Dust and splashes must stay out of an encoder housing where a plastic cover meets a casting. This part seals that joint.

The two flat faces close to 1.0 mm, set by hard stops. Datum is the motor axis. Both faces are a 53.2 mm square with its four corners cut out 9.5 mm deep, rounded 2 mm outside and 3.7 mm in the notches. The cover's wall is 2 mm thick, and it has four round collars, 4.7 mm across, at (±12.5, ±21.8), which pass through the joint into the casting; the cover is solid to 4.2 mm round their centres. The casting is sunk 0.2 mm inside a radius of 20.8 mm, and has four 5 mm recesses for sunk screw heads at (±23.1, ±13.6). The cover screws are small and the cover is thin, so the clamping force must stay low. Some oil mist, 70 °C, 20,000 a year.

Low clamping force rules out solid rubber, so this is a closed-cell nitrile foam, die-cut from sheet. At 1.5 mm free it is squeezed by a third when the faces close to 1.0 mm.

The outline follows the joint. The land is 3.2 mm wide along the flats, more than the cover's 2 mm wall. The extra 1.2 mm lies all on the inside, so a strip laid slightly outward still covers the wall, but one laid inward bares the wall's outer edge by as much. Round the collars it widens, and 4.8 mm holes let them through with 0.05 mm all round. The collars therefore centre the gasket as the cover goes on.

Its weak places are the four screw recesses. They reach to 1 mm from the edge of the casting, and only that strip outside them seals. Their position is given, so the joint has to be tested with splashes there.

The model, in CadQuery:

```python
"""Cover gasket."""

import cadquery as cq

CHANNEL, CHANNEL_R, EDGE_R = 9.5, 3.7, 2  # corner channels clear ISO 4762 M4 heads
GASKET_T = 1.5
GASKET_LAND = 3.1
COVER_SCREWS = [(sx * 12.5, sy * 21.8) for sx, sy in ((1, 1), (-1, 1), (-1, -1), (1, -1))]
COVER_COLLAR_D = 4.7
COVER_HALF = 26.6
COVER_WALL = 2
WELL_BOSS_R = 4.2


def both_sides(half):
    """An outline that is symmetric about x = 0, from its right half."""
    return [*half, *[(-x, y) for x, y in reversed(half)]]


def from_centre(edge):
    return edge.Center().Length


def body_section(half, height):
    """The square with four corner channels."""
    arm = half - CHANNEL
    body = (
        cq.Workplane("XY")
        .rect(2 * half, 2 * arm)
        .extrude(height)
        .union(cq.Workplane("XY").rect(2 * arm, 2 * half).extrude(height))
    )
    body = body.edges("|Z").sort(from_centre)[4:].fillet(EDGE_R)
    return body.edges("|Z").sort(from_centre)[:4].fillet(CHANNEL_R)


def cover_opening(height, inset=0):
    """The cover's inside, round the channels and the four screw wells."""
    flat = COVER_HALF - COVER_WALL - inset
    arm, diagonal = flat - CHANNEL, 2 * (COVER_HALF - CHANNEL) - 0.6 - 1.4 * inset
    x, y = (v - WELL_BOSS_R - inset for v in COVER_SCREWS[0])
    quarter = [(flat, arm), (diagonal - arm, arm), (diagonal - y, y), (x, y), (x, flat)]
    outline = both_sides([*[(a, -b) for a, b in reversed(quarter)], *quarter])
    opening = cq.Workplane("XY").polyline(outline).close().extrude(height)
    opening = opening.edges("|Z").sort(from_centre)[4:].fillet(1)
    return opening.edges("|Z").sort(from_centre)[:4].fillet(WELL_BOSS_R + inset)


gasket = (
    body_section(COVER_HALF, GASKET_T)
    .cut(cover_opening(GASKET_T, GASKET_LAND - COVER_WALL + 0.1))
    .faces(">Z")
    .workplane(origin=(0, 0, 0))
    .pushPoints(COVER_SCREWS)
    .hole(COVER_COLLAR_D + 0.1)
)

result = gasket
```
